- The bottom section of a lute's take-apart neck; the left hand slides on it. 300 a year.
- Datum: y 0 is the playing face, y runs backward, z up.
- Spike, glued in: 20 × 26 mm, 26 along y, centred at y 38, from z 0 to 28.
- Body: a housing 28.4 mm wide with its floor at z −0.5; skin edges at y 2 to 21 and 77 to 96, below the floor's level.
- Middle section, 28 × 30 mm: its front shoulder is at z 156, its back tongue ends at z 106. The parting face leans 2 degrees through y 15, z 131. Tongue tenon: 14 × 6 × 18 mm at y 22.4. Shoulder mortise: 16 × 6.5 × 19 mm at y 7.6, leaning 10 degrees toward the parting face.
- Semitone marks, left side: z 66.4, 80.4, 95.3, 111.1, 127.8, 145.5.
- Loads: the strings' steady pull, 100 N straight down at y −2, z 629; and 30 N at z 699, any direction.

Rosewood, routed with the grain along the neck. The section continues its neighbour's 28 × 30 mm, flat in front, with the back edges rounded to 12 mm for the hand.

At the foot it sweeps back into a heel 88 mm deep, which gives room for the spike's mortise, 29 mm deep. The underside is flat only from y 24 to 60. From there it slopes up both ways, clear of the skins. The foot stays 0.5 mm off the housing floor, so the spike alone sets the seat.

The top keeps a front tongue with a 16 mm wide tenon, and a mortise for the 14 mm one behind. The unlike widths stop a reversed section. At the tongue's root the push gives 30 × 593 = 17,800 N mm on 28 × 15.9 mm, about 15 MPa fore and aft. The strings' pull, 9.9 mm in front of the tongue's middle, adds 100 × 9.9 = 990 N mm and 0.2 MPa of plain thrust: about 16 MPa in all. The tenons' share is to be tested. The marks are 4 mm dots, sunk 0.5 mm.

CAD program (FreeCAD, mm):

```python
"""Lower neck."""

import math

import FreeCAD as App
import Part
from FreeCAD import Vector

BODY_Z = 130
HOUSING_Z = 105.5
GLUE = 0.1
TAKE_UP = 0.5  # the heel stands so far off its housing, so that the spike's tapers still seat when worn
HEEL_Z = BODY_Z + HOUSING_Z + TAKE_UP
SWELL_Z = 822
HEAD_Z = 865
LOW_JOINT = 392
NECK_TOP_W = 26
NECK_LOW_W = 28
NECK_D = 30
NECK_R = 12
HEEL_FRONT, HEEL_FOOT, HEEL_Y, HEEL_TIP, HEEL_RISE = 13, (24, 60), 88, (10, 19), 84
LAP_L, LAP_ANGLE = 50, 2  # each is a stepped scarf, with a tenon on the tip of both tongues
TENON_W = {1: 16, -1: 14}  # front and back tongue: unlike, so that no section goes in upside down
TENON_T, TENON_L, TENON_Y, LEAD_L, LEAD_ANGLE = 6, 18, 6.5, 2, 30  # TENON_Y: off the scarf's face; LEAD: the tapered tip
MORTISE_T, MORTISE_L, LEAN = 6.5, 19, 10  # it leans toward the scarf's face, and so wedges the tongues together
LAND, RELIEF, DRAW = 7, 0.2, 0.05  # only its deep end bears, and springs the tenon by DRAW: about 40 N to part
SPIKE, SPIKE_R, SPIKE_Y, SPIKE_IN = (20, 26), 4, 38, 28  # section in the heel, place, length in the heel
NUT_W = 4
SCALE = 795  # nut to bridge
MARKS, MARK_D, MARK_DEEP, MARK_Y = 21, 4, 0.5, 11
X, Z = Vector(1, 0, 0), Vector(0, 0, 1)


def neck_width(z):
    return NECK_LOW_W + (NECK_TOP_W - NECK_LOW_W) * max(z - LOW_JOINT, 0) / (SWELL_Z - LOW_JOINT)


def lap_place(seam, way):
    """The middle of the scarf under a seam of the playing face, for a section that ends upward (1) or downward (-1)."""
    return App.Placement(Vector(0, NECK_D / 2, seam - LAP_L / 2), App.Rotation(X, LAP_ANGLE + 90 - 90 * way))


def marks(low, high):
    """Where the position marks between two heights lie on the left side of a neck section."""
    return [(-neck_width(z) / 2, MARK_Y, z - low) for z in MARK_Z if low < z < high]


NUT_Z = HEAD_Z - NUT_W  # its lower edge, where the strings leave it
MARK_Z = [NUT_Z - SCALE * (1 - 2 ** (-n / 12)) for n in range(1, MARKS + 1)]
TIP_END = TENON_L + 4  # a section's blank reaches so far above its upper seam
LEANING = App.Placement(Vector(0, -TENON_Y, LAP_L / 2), App.Rotation(X, -LEAN))  # a tenon's root, along the mortise that takes it


def profile_prism(points, half):
    """A polygon of (y, z) points, extruded to both sides of the middle plane."""
    corners = [Vector(-half, y, z) for y, z in points]
    return Part.Face(Part.makePolygon(corners + corners[:1])).extrude(Vector(2 * half, 0, 0))


def slot_prism(wide, thick, low, high):
    """An upright prism with round ends, wide along x."""
    r = thick / 2
    c = wide / 2 - r
    wire = Part.Wire([
        Part.LineSegment(Vector(-c, -r, low), Vector(c, -r, low)).toShape(),
        Part.Arc(Vector(c, -r, low), Vector(c + r, 0, low), Vector(c, r, low)).toShape(),
        Part.LineSegment(Vector(c, r, low), Vector(-c, r, low)).toShape(),
        Part.Arc(Vector(-c, r, low), Vector(-c - r, 0, low), Vector(-c, -r, low)).toShape(),
    ])
    return Part.Face(wire).extrude(Vector(0, 0, high - low))


def tenon(wide):
    shoulder = TENON_L - LEAD_L
    root = slot_prism(wide, TENON_T, 0, shoulder)
    r = TENON_T / 2
    tip_r = r - LEAD_L * math.tan(math.radians(LEAD_ANGLE))
    c = wide / 2 - r
    lead = [profile_prism([(-r, shoulder), (r, shoulder), (tip_r, TENON_L), (-tip_r, TENON_L)], c)]
    for side in (1, -1):
        end = Vector(side * c, 0, shoulder)
        lead.append(Part.makeCone(r, tip_r, LEAD_L, end, Z, 180).rotated(end, Z, -90 * side))
    blank = root.multiFuse(lead).removeSplitter().translated(Vector(0, -TENON_Y, LAP_L / 2))
    wedge = slot_prism(wide, MORTISE_T, -LAP_L, LAP_L)  # its wedge face
    wedge.Placement = LEANING * App.Placement(Vector(0, -DRAW, 0), App.Rotation())
    return blank.common(wedge)


def scarf(seam, way):
    """All that a section loses at a joint. It keeps a tongue with its tenon, and has a mortise in its shoulder."""
    part = profile_prism(
        [(0, -LAP_L / 2), (NECK_D, -LAP_L / 2), (NECK_D, LAP_L), (-NECK_D, LAP_L), (-NECK_D, LAP_L / 2), (0, LAP_L / 2)],
        NECK_D,
    ).cut(tenon(TENON_W[way]))
    for play, depth in ((2 * RELIEF, MORTISE_L - LAND), (0, MORTISE_L)):
        mortise = slot_prism(TENON_W[-way] + play, MORTISE_T + play, -depth, depth)
        mortise.Placement = App.Placement(Vector(0, 0, 0), App.Rotation(X, 180)) * LEANING
        part = part.fuse(mortise)
    part = part.removeSplitter()
    part.Placement = lap_place(seam, way) * part.Placement
    return part


seam = LOW_JOINT - HEEL_Z
top = seam + TIP_END

# the heel's curve runs on from the back of the neck
run, rise = HEEL_Y - NECK_D, HEEL_RISE - HEEL_TIP[1]
curve_r = (run ** 2 + rise ** 2) / (2 * run)
half_angle = math.atan2(rise, curve_r - run) / 2
side = -NECK_LOW_W / 2
curve_start = Vector(side, NECK_D, HEEL_RISE)
curve_mid = Vector(
    side,
    NECK_D + curve_r * (1 - math.cos(half_angle)),
    HEEL_RISE - curve_r * math.sin(half_angle),
)
curve_end = Vector(side, HEEL_Y, HEEL_TIP[1])
outline = Part.makePolygon([
    curve_end,
    Vector(side, HEEL_Y, -NECK_R),
    Vector(side, 0, -NECK_R),
    Vector(side, 0, top),
    Vector(side, NECK_D, top),
    curve_start,
])
curve = Part.Arc(curve_start, curve_mid, curve_end).toShape()
part = Part.Face(Part.Wire(outline.Edges + [curve])).extrude(Vector(NECK_LOW_W, 0, 0))
part = part.makeFillet(NECK_R, [
    e for e in part.Edges
    if abs(e.CenterOfMass.x) > 1 and e.CenterOfMass.y > 1 and HEEL_TIP[1] < e.CenterOfMass.z < top - 1
])

# the underside slopes up, clear of the skins
part = part.cut(profile_prism(
    [(0, HEEL_FRONT), (0, -NECK_R), (HEEL_Y, -NECK_R), (HEEL_Y, HEEL_TIP[0]), (HEEL_FOOT[1], 0), (HEEL_FOOT[0], 0)],
    NECK_LOW_W,
))
spike_w, spike_d = SPIKE[0] + GLUE, SPIKE[1] + GLUE
socket = Part.makeBox(spike_w, spike_d, SPIKE_IN + 1, Vector(-spike_w / 2, SPIKE_Y - spike_d / 2, 0))
socket = socket.makeFillet(SPIKE_R, [e for e in socket.Edges if e.BoundBox.ZLength > 1])
part = part.cut(socket)
part = part.cut(scarf(seam, 1))
for x, y, z in marks(HEEL_Z, LOW_JOINT):
    part = part.cut(Part.makeCylinder(MARK_D / 2, 1 + MARK_DEEP, Vector(x - 1, y, z), X))

result = part.removeSplitter()
Part.show(result)
```
